- Keeps the two thin skins of a drone's upright winglet apart, and carries shear between them.
- Datum: height h from the winglet's foot, y aft from the leading edge at the foot.
- The section is symmetric and 10 % thick. At h = 24 the chord is 280 mm and starts at y = 13. At h = 347 it is 125 mm and starts at y = 184. The skins are 0.38 mm thick.
- Below h = 21 a tongue from the wing fills the section. Above h = 351 a tongue from the tip cap does.
- A lamp's lead runs up inside, at about a third of the chord at the foot and two fifths at the top.
- Side load: 57 N, spread over the winglet.
- Outdoors, -20 to 50 °C.
- Quantity: 120 a year.

The skins carry the winglet's bending, and this strip only has to hold them apart and pass the shear. At the foot 57 N acts on about 27 × 2 mm, roughly 1 MPa. So 2 mm phenolic laminate is plenty, and its edges are just wide enough to bond.

It stands at a quarter of the chord, where the section is nearly at its thickest and the air load acts. The lamp's lead passes behind it, some 24 mm away at the foot and 20 mm at the top.

The shape is one straight taper, about 349 mm long, from 27 mm at the foot to 11 mm at the top. The winglet's section shrinks in a straight line, so straight edges follow both skins with 0.08 mm left for glue. The ends stop 3 mm short of the lower tongue and 4 mm short of the upper one, and the strip fouls neither when the cap goes on. The laser cuts it in one pass, with no holes. It chars the edges, so the two long ones are cut 0.3 mm outside the drawn line, and sanded back to it and to clean laminate before they are bonded. The piece is symmetric and fits either winglet.

The model, in OpenSCAD:

```openscad
// Winglet spar.
//
// The origin is the middle of the strip's foot end, which stands at h = 24, 83 mm aft of the leading edge at the winglet's foot.
// Here x runs up along the strip, y from skin to skin and z through the strip's thickness.

$fn = 96;

BOND = 0.08;  // epoxy line between a skin and its frame, where it is thinnest
NOSE_Y = -700;
KINK_Y = 272;
ROOT_X = 370;  // the wings part from the body and from the winglets here
TIP_X = 2390;
SWEEP = 26.7;
TAIL_SWEEP = 15.8;
FIN_SWEEP = 28;
FIN_TAIL_SWEEP = 3;
BEND_R = 96;
FIN_HEIGHT = 375;
FIN_CAP = 10;
FIN_FOOT = TIP_X + BEND_R * PI / 2;  // stations run on round the bend and up the winglet
FIN_TOP = FIN_FOOT + FIN_HEIGHT;
FIN_HALF = 0.05;  // half thickness, in chords
SKIN = 0.38;
THIN_PANEL = 2;
TONGUE = 21;

// Edges of the winglet, for stations from FIN_FOOT up
function leading(x) = NOSE_Y + FIN_FOOT * tan(SWEEP) + (x - FIN_FOOT) * tan(FIN_SWEEP);

function trailing(x) =
    let (eased = (tan(FIN_TAIL_SWEEP) - tan(TAIL_SWEEP)) * (FIN_FOOT - TIP_X) / 2)
    KINK_Y + (FIN_FOOT - ROOT_X) * tan(TAIL_SWEEP) + eased + (x - FIN_FOOT) * tan(FIN_TAIL_SWEEP);

function chord_y(x, share) = leading(x) + share * (trailing(x) - leading(x));

// The four-digit NACA thickness form, 1 at its fullest; u is the root of the share of the chord.
function thickness(u) =
    let (s = u * u)
    (0.2969 * u - 0.126 * s - 0.3516 * pow(s, 2) + 0.2843 * pow(s, 3) - 0.1036 * pow(s, 4)) / 0.1;

function outer_point(x, u) =
    [x, chord_y(x, u * u), FIN_HALF * thickness(u) * (trailing(x) - leading(x))];

function normal(x, u, step = 1e-4) =
    let (
        a = outer_point(x + step, u) - outer_point(x, u),
        b = outer_point(x, u + step) - outer_point(x, u - step),
        n = cross(a, b)
    )
    n / norm(n);

// The point of station x that lies depth under the outer surface.
function skin_point(x, u, depth) =
    let (p = outer_point(x, u), n = normal(x, u), d = depth / (1 - n[0] * n[0]))
    [x, p[1] - d * n[1], p[2] - d * n[2]];

function root_at(x, y, depth, low = 0, high = 1.03, steps = 32) =
    let (middle = (low + high) / 2)
    steps == 0 ? low
    : skin_point(x, middle, depth)[1] < y ? root_at(x, y, depth, middle, high, steps - 1)
    : root_at(x, y, depth, low, middle, steps - 1);

function height(x, y, depth) = skin_point(x, root_at(x, y, depth), depth)[2];

FIN_SPAR_ENDS = [for (x = [FIN_FOOT + TONGUE + 3, FIN_TOP - FIN_CAP - 18]) [x, chord_y(x, 0.25)]];

length = norm(FIN_SPAR_ENDS[1] - FIN_SPAR_ENDS[0]);
foot = height(FIN_SPAR_ENDS[0][0], FIN_SPAR_ENDS[0][1], SKIN + BOND);
top = height(FIN_SPAR_ENDS[1][0], FIN_SPAR_ENDS[1][1], SKIN + BOND);

module cut_from_panel(thick) {
    linear_extrude(height = thick, center = true)
        children();
}

cut_from_panel(THIN_PANEL)
    polygon([[0, -foot], [length, -top], [length, top], [0, foot]]);
```
